Each flank of a stator's twelve teeth needs insulation between the iron and its coil, which works at up to 680 V and about 125 °C. The flank is 8.1 mm high between shoe and yoke, with 0.4 mm corner radii, and the core is 56 mm long. From the flank, the shoe reaches 1.6 mm into the slot and the slot's centre line lies 5.1 mm away along the yoke. Plastic caps continue the flank at both ends of the core. Twelve rows of wire at 0.64 mm pitch must still fit between shoe and yoke. 240,000 are used each year.

Twelve rows take 7.68 mm of the 8.1 mm flank, so the insulation can be 0.2 mm thick at each side and no more. PET film does that; it is cut on a steel-rule die and folded hot into a channel.

The channel is 60 mm long, so 2 mm laps onto the cap at each end and no straight path to the iron is left open. The leg on the shoe side is 2.6 mm and runs 1 mm past the shoe's edge, which covers the corner nearest the wire. The leg on the yoke side is 4.7 mm and stops 0.4 mm short of the slot's middle, so it does not push against the liner of the next tooth.

PET is good for about 130 °C. That leaves only some 5 K, and it is the limit on how hard the winding may be run.

The part in OpenSCAD (millimetres):

```openscad
// Slot liner. A channel on one flank of a tooth; x = 0 is the flank.

$fn = 96;

FRAME = 72;
STACK_L = 56;
TIP_Y = 21;
YOKE_Y = 29.1;
SLOT_R = 0.4;
LINER_T = 0.2;
LINER_LEGS = [2.6, 4.7];
OVERHANG = 2;  // the liners lap so far onto the insulators at each end
WINDOW_H = YOKE_Y - TIP_Y;

// The rounded slot window, drawn in by inset on all sides
module window(inset = 0) {
    translate([SLOT_R, SLOT_R - WINDOW_H / 2])
        offset(r = SLOT_R - inset)
            square([2 * LINER_LEGS[1] + 2 - 2 * SLOT_R, WINDOW_H - 2 * SLOT_R]);
}

module liner() {
    linear_extrude(height = STACK_L + 2 * OVERHANG, center = true)
        difference() {
            window();
            window(LINER_T);
            // the short leg, at -y
            translate([LINER_LEGS[0], -WINDOW_H])
                square([FRAME, WINDOW_H]);
            // the long leg, at +y
            translate([LINER_LEGS[1], -WINDOW_H])
                square([FRAME, 2 * WINDOW_H]);
        }
}

liner();
```
